Seal air must leave a router spindle's nose by a folded path, so that dust can't fly straight in. This standing ring makes the folds. Stations are in mm behind the shaft's end.

- Front cap, standing: bore 66.4 from its front at 12 to a step at 20. Behind the step is an air chamber 58 across, at 1 bar at most.
- Nut, turning: a cup open to the rear, 58 inside and 66 outside, with its floor at 12 and its rim at 16.
- Sleeve, turning: 50 across, running through the ring.
- Speed up to 24,000 rpm. Nothing may touch.
- The ring stays in the cap for life.
- 1,500 a year.

A separate ring lets the cap's air chamber be bored from the open front before the ring closes it. It is turned from stainless 420, as it meets the dust.

The front part, 57.6 mm across, reaches into the nut's cup. The bore is 50.4 mm. Both leave 0.2 mm a side, so the air runs forward along the sleeve, back inside the cup and forward again outside it. The sleeve's surface moves at π × 0.05 × 400 = 63 m/s, where a rub would soon score both parts.

The rim is 66.5 mm across, 0.1 mm over the cap's bore, and is pressed in against the step. That is enough: full air pressure on the chamber side gives only 647 mm² × 0.1 MPa = 65 N. The press may close the ring's bore by about 0.1 mm, which still leaves 0.15 mm a side.

The part in build123d (millimetres):

```python
"""Labyrinth ring. Z runs rearward from the ring's front face, which stands at station 12.5."""

from typing import NamedTuple
from build123d import *

EDGE = 0.5
CAP_Z = 12
NUT_D = 66
NUT_L = 16
LABYRINTH_GAP = 0.2
CUP_D = 58
SLEEVE_D = 50


def drill(table):
    """Cuts a hole table into the piece that is being built."""
    down = dict(align=(Align.CENTER, Align.CENTER, Align.MAX), mode=Mode.SUBTRACT)
    for h in table:
        with Locations(*[Plane(p, z_dir=-Vector(h.along)) for p in h.places]):
            Cylinder(h.d / 2, h.depth, **down)
            if h.drill > h.depth:
                Cylinder((h.d - h.pitch) / 2, h.drill, **down)
            if h.counterbore:
                Cylinder(h.counterbore[0] / 2, h.counterbore[1], **down)
            if h.countersink:
                Cone(h.d / 2, h.countersink / 2, (h.countersink - h.d) / 2, **down)


class Turned(NamedTuple):
    """A turned shape. Steps are (diameter, to z), or (from diameter, to diameter, to z) for a cone; grooves are (root diameter, from z, to z)."""
    outside: list
    inside: list
    grooves: list = []
    recesses: list = []
    edge: float = EDGE

    def outline(self):
        """(diameter, z) round the half section, rearward along the outside first, with its square edges broken."""
        sides = []
        for steps in (self.outside, self.inside):
            starts = [0, *(step[-1] for step in steps)]
            sides.append([p for z, step in zip(starts, steps) for p in ((step[0], z), (step[-2], step[-1]))])
        points, broken = list(dict.fromkeys(sides[0] + sides[1][::-1])), []
        for before, (d, z), after in zip(points[-1:] + points, points, points[1:] + points[:1]):
            a, b = (Vector((p[0] - d) / 2, p[1] - z) for p in (before, after))
            open_edge = d and ((d, z) in sides[0] or z in (0, self.outside[-1][-1]))
            square = open_edge and abs(a.dot(b)) < 1e-6 and a.cross(b).Z < 0 and min(a.length, b.length) > 1.9 * self.edge
            cuts = [v.normalized() * self.edge for v in (a, b)] if square and self.edge else [Vector()]
            broken += [(round(d + 2 * v.X, 4), round(z + v.Y, 4)) for v in cuts]
        return broken

    def section(self):
        with BuildSketch(Plane.XZ) as half:
            Polygon(*[(d / 2, z) for d, z in self.outline()], align=None)
            for side, grooves in ((Align.MIN, self.grooves), (Align.MAX, self.recesses)):
                for d, start, end in grooves:
                    with Locations((d / 2, start)):
                        Rectangle(d / 2, end - start, align=(side, Align.MIN), mode=Mode.SUBTRACT)
        return half.sketch


RING_L = 7.5
RING_BORE = SLEEVE_D + 2 * LABYRINTH_GAP
CAP_BORE = NUT_D + 2 * LABYRINTH_GAP
LABYRINTH_RING = Turned([(CUP_D - 2 * LABYRINTH_GAP, NUT_L - CAP_Z), (CAP_BORE + 0.1, RING_L)], [(RING_BORE, RING_L)], edge=0.3)
shape = LABYRINTH_RING
holes = ()
flats = None

with BuildPart() as piece:
    revolve(shape.section(), Axis.Z)
    drill(holes)
    if flats:
        across, start, end = flats
        with Locations((0, 0, start)), PolarLocations(across / 2, 2):
            Box(across, 2 * across, end - start, align=(Align.MIN, Align.CENTER, Align.MIN), mode=Mode.SUBTRACT)

result = piece.part
```
